On an aircraft's landing gear, battery cages and a payload rack are clamped to the legs. At each clamp a block on one side of the leg carries the load; your part is the other half of the clamp.

The leg is a tube 44.45 mm across. The block is 9.5 mm wide along the leg and stops 0.5 mm short of the plane through the leg's axis. Two M5 cap screws pass it, 29 mm either side of that axis and square to the plane. Their heads bear on your part.

At worst the load pulls your part off the leg with 1.6 kN, shared by the two screws. The clamp must grip before the halves meet. It works outdoors and wet. With 16 on each aircraft, we need 960 a year, so keep it cheap.

At 960 a year the cheapest shape is one that is cut flat. I laser the profile from 9.53 mm plate of 6061-T6, so the plate's thickness is the strap's width and matches the block. Only the two screw holes are drilled.

A band 5 mm thick follows the tube over its half. Each side of it carries 800 N over 48 mm², about 17 MPa. Where the band leaves the top of the ear, the screw pulls 6.8 mm outside the band's middle, and these 5.4 N m bend it with another 137 MPa, if the tube gives the ear no support. That makes about 154 MPa, where 6061-T6 yields at 240 MPa. The halves never meet, so the band also carries all that the screws are tightened to. Tighten each to 1.2 N m, with threadlocker, and no further: that gives about 1.2 kN, which keeps the grip above the 800 N and puts about 230 MPa in the band, again without the tube's support. That is close to yield, but the foot of the ear does lean on the tube, which takes part of the bending off the band. The ears are 11.5 mm high, up to 12 mm from the tube's middle plane, which keeps them stiff under the screw heads, and they end 6 mm beyond the hole's centre.

The 5.5 mm holes run edgewise through the plate and leave 2 mm of metal on each side. They set the least width that this clamp can have.

Like the block, the strap stops 0.5 mm short of the tube's middle plane. That leaves 1 mm between the halves, so the screws load the tube and not the faces.

CAD program (FreeCAD, mm):

```python
"""Leg strap."""

import FreeCAD as App
import Part
from FreeCAD import Vector

CLEAR = {3: 3.4, 4: 4.5, 5: 5.5, 6: 6.6}
LEG_D = 44.45
CLAMP_W, CLAMP_GAP, CLAMP_EDGE, STRAP_T, STRAP_EAR = 9.53, 0.5, 6, 5, 12
LEG_SPAN = 29


def hole(at, way, d, depth):
    """A round cutter that enters at a point and goes the given way."""
    return Part.makeCylinder(d / 2, depth, Vector(*at), Vector(*way))


def clamp_blank(d, span, width, height, strap=False):
    """Half of a tube clamp, round z and on the +y side: a block of that height, or a strap with ears of that height."""
    length = 2 * (span + CLAMP_EDGE)
    base = Vector(0, 0, -width / 2)
    clamp = Part.makeBox(length, height, width, Vector(-length / 2, 0, -width / 2))
    if strap:
        clamp = clamp.fuse(Part.makeCylinder(d / 2 + STRAP_T, width, base))
    clamp = clamp.cut(Part.makeCylinder(d / 2, width, base))
    half = Part.makeBox(length + 2, d + height, width + 2, Vector(-length / 2 - 1, CLAMP_GAP, -width / 2 - 1))
    return clamp.common(half).removeSplitter()


d = LEG_D
span = LEG_SPAN
width = CLAMP_W
bore = CLEAR[5]
height = STRAP_EAR
strap = True

clamp = clamp_blank(d, span, width, height, strap)
clamp = clamp.cut([hole((s * span, 0, 0), (0, 1, 0), bore, height) for s in (-1, 1)])

result = clamp.removeSplitter()
Part.show(result)
```
